On top of a flour shaker's lid, one part chooses between sprinkling and pouring. It turns half a turn by finger and thumb and must stay where it is set. Datum: centre of the lid's flat deck; angles run anticlockwise from above.

- Sprinkle holes: between radii 10.5 and 25.5 mm, within 46 degrees either side of 0°. Pouring hole: 19 mm, at radius 18.5 mm and 180°. One is covered while the other is open.
- Central hole: 11.3 mm, widening to 11.5 mm at its lower end, 6.5 mm down.
- Surrounding ring: 66.5 mm bore, straight for 2.2 mm, then flared. V notches at 10° and 190° take a 1.5 mm radius nose 0.7 mm beyond the bore. A stop lug at 90°, 3 mm wide, reaches in to radius 31.45 mm.
- Headroom: 15 mm.
- Hand torque up to 0.15 N m; flour pushes up through the covered outlet with 0.5 N.
- No bought parts; food contact.
- 100,000 a year.

Bearing, spring and fastening all have to come out of one moulding, so I choose polypropylene, injection moulded, which bends without cracking.

A disc 66 mm across and 1.5 mm thick has a 104 degree window between radii 8.5 and 28.5 mm. That clears either outlet while the rest of the disc covers the other. An 11 mm stud turns in the lid's hole, and two hooks on it snap under the hole's lower end.

A slit frees a tongue at the rim, 1.9 mm thick and 15.7 mm from root to nose. Its nose rests in a notch with 0.35 mm of preload and is pushed in 1.05 mm between settings: 1.5 x 1.9 x 1.05 / 15.7² = 1.2% strain. The tongue is 3.6 mm tall, so it gives inward rather than upward.

Half of the rim is set back 1.8 mm to pass the lug, and its two ends stop the turn. A rib 52 mm long and 5 mm high is the grip.

The part in CadQuery (millimetres):

```python
"""Selector. Its window lies toward +X. Origin: middle of the disc's underside."""

from math import cos, degrees, radians, sin, tan
import cadquery as cq

DRAFT = 1
ROOT_R = 0.6  # in inside corners
LEAD_IN = 0.4
LID_T = 1.5
HUB_H = 5
SIFT_D = 3
LUG_W = 3
LUG_OUT = 1.8
SELECTOR_D = 66
SELECTOR_T = 1.5
WINDOW_RADII = (8.5, 28.5)
WINDOW_ANGLE = 104
GRIP_L = 52
GRIP_H = 5
GRIP_T = 1.6
STUD_D = 11
STUD_T = 1.5
BEARING_L = 3
HOOK_W = 4.5
BARB_OUT = 0.8
BARB_H = 2.6
BARB_LAND = 0.6
BARB_SLOPE = 25  # wedges under the hub: takes up its tolerance and draws the disc down
BARB_BITE = 0.17  # the slope begins so far above the hub's end
SLIT_W = 1.2
TONGUE_W = 1.9
TONGUE_H = 3.6  # taller than wide, so that it gives inward and not upward
TONGUE_SLIT = 1.6
TONGUE_ANGLE = 28  # from its root to the nose
RIM_RIB_START = 95  # degrees; the rib runs on into the tongue
TONGUE_TIP = 4  # degrees past the nose
NOSE_R = 1.5
NOSE_OUT = 1.3
NOSE_ANGLE = 190
NOSE_CENTRE_R = SELECTOR_D / 2 + NOSE_OUT - NOSE_R


def lean(length, angle=DRAFT):
    """How far a face at this angle runs out over this length."""
    return length * tan(radians(angle))


def polar(radius, angle):
    return radius * cos(radians(angle)), radius * sin(radians(angle))


def sector(inner, outer, start, angle):
    """Part of a ring, anticlockwise from start."""
    middle, end = start + angle / 2, start + angle
    return (
        cq.Workplane("XY")
        .moveTo(*polar(inner, start))
        .lineTo(*polar(outer, start))
        .threePointArc(polar(outer, middle), polar(outer, end))
        .lineTo(*polar(inner, end))
        .threePointArc(polar(inner, middle), polar(inner, start))
        .close()
    )


def hook_windows():
    """The room above the two barbs, through which the mould forms them."""
    r, root, out = STUD_D / 2, BARB_BITE - LID_T - HUB_H, lean(HUB_H + LID_T + SELECTOR_T)
    tip = root - lean(SLIT_W, BARB_SLOPE)
    sides = (
        cq.Workplane("XY", origin=(0, 0, SELECTOR_T))
        .rect(2 * STUD_D, HOOK_W + SLIT_W)
        .extrude(tip - SELECTOR_T, taper=DRAFT)
    )
    return (
        cq.Workplane("XZ")
        .polyline([(r, root), (r + SLIT_W, tip), (r + SLIT_W + out, SELECTOR_T), (r - out, SELECTOR_T)])
        .close()
        .revolve(360, (0, 0, 0), (0, 1, 0))
        .intersect(sides)
    )


r, stud_r, catch = SELECTOR_D / 2, STUD_D / 2, -LID_T - HUB_H
slit_r, slit_angle = r - TONGUE_W - TONGUE_SLIT, degrees(TONGUE_SLIT / r)

window = (
    sector(*WINDOW_RADII, -WINDOW_ANGLE / 2, WINDOW_ANGLE)
    .extrude(SELECTOR_T)
    .edges("|Z")
    .fillet(SIFT_D)
)
# Half of the rim is set back for the lid's lug
set_back = (
    cq.Workplane("XY")
    .center((SELECTOR_D - LUG_W) / 2, 0)
    .rect(SELECTOR_D, 2 * SELECTOR_D)
    .extrude(SELECTOR_T)
    .cut(cq.Workplane("XY").circle(r - LUG_OUT).extrude(SELECTOR_T))
)
selector = cq.Workplane("XY").circle(r).extrude(SELECTOR_T).cut(window).cut(set_back)
# A slit frees the springy tongue that carries the nose
selector = selector.cut(
    sector(slit_r, r - TONGUE_W, NOSE_ANGLE - TONGUE_ANGLE, TONGUE_ANGLE + TONGUE_TIP).extrude(SELECTOR_T)
).cut(
    sector(slit_r, r + SLIT_W, NOSE_ANGLE + TONGUE_TIP, slit_angle).extrude(SELECTOR_T)
)

# The tongue and its nose stand higher than the disc, and run on as a rib behind the root
rib_lean = lean(TONGUE_H - SELECTOR_T)
rim_rib = (
    cq.Workplane("XZ")
    .polyline([
        (r - TONGUE_W, SELECTOR_T),
        (r, SELECTOR_T),
        (r - rib_lean, TONGUE_H),
        (r - TONGUE_W + rib_lean, TONGUE_H),
    ])
    .close()
    .revolve(NOSE_ANGLE + TONGUE_TIP - RIM_RIB_START, (0, 0, 0), (0, 1, 0))
    .rotate((0, 0, 0), (0, 0, 1), RIM_RIB_START)
)
nose = cq.Workplane(
    obj=cq.Solid.makeCone(
        NOSE_R, NOSE_R - lean(TONGUE_H), TONGUE_H, pnt=cq.Vector(*polar(NOSE_CENTRE_R, NOSE_ANGLE), 0)
    )
)
selector = selector.union(rim_rib).union(nose)

# Finger rib
grip = (
    cq.Workplane("XY", origin=(0, 0, SELECTOR_T))
    .rect(GRIP_T, GRIP_L)
    .extrude(GRIP_H, taper=DRAFT)
    .edges(">Z and |X")
    .fillet(GRIP_H - 1)
)
grip_root = cq.selectors.BoxSelector(
    (-GRIP_T, -GRIP_L / 2 - 1, SELECTOR_T - 0.1),
    (GRIP_T, GRIP_L / 2 + 1, SELECTOR_T + 0.1),
)
selector = selector.union(grip).edges(grip_root).fillet(ROOT_R)

# Stud: two bearing arcs, and between them two hooks that snap under the lid's hub
hooks = (
    cq.Workplane("XZ")
    .polyline([
        (stud_r - STUD_T, catch - BARB_H),
        (stud_r - LEAD_IN, catch - BARB_H),
        (stud_r + BARB_OUT, catch - BARB_LAND),
        (stud_r + BARB_OUT, 0),
        (stud_r - STUD_T - lean(BARB_H - catch), 0),
    ])
    .close()
    .revolve(360, (0, 0, 0), (0, 1, 0))
    .intersect(cq.Workplane("XY").rect(2 * STUD_D, HOOK_W).extrude(catch - BARB_H, taper=DRAFT))
)
bearing = (
    cq.Workplane("XY")
    .circle(stud_r)
    .extrude(-BEARING_L)
    .faces("<Z")
    .edges()
    .chamfer(LEAD_IN)
    .cut(cq.Workplane("XY").circle(stud_r - STUD_T).extrude(2 * BEARING_L, both=True))
    .cut(cq.Workplane("XY").box(2 * STUD_D, HOOK_W + 2 * SLIT_W, 2 * STUD_D))
)

result = selector.union(hooks).union(bearing).cut(hook_windows())
```
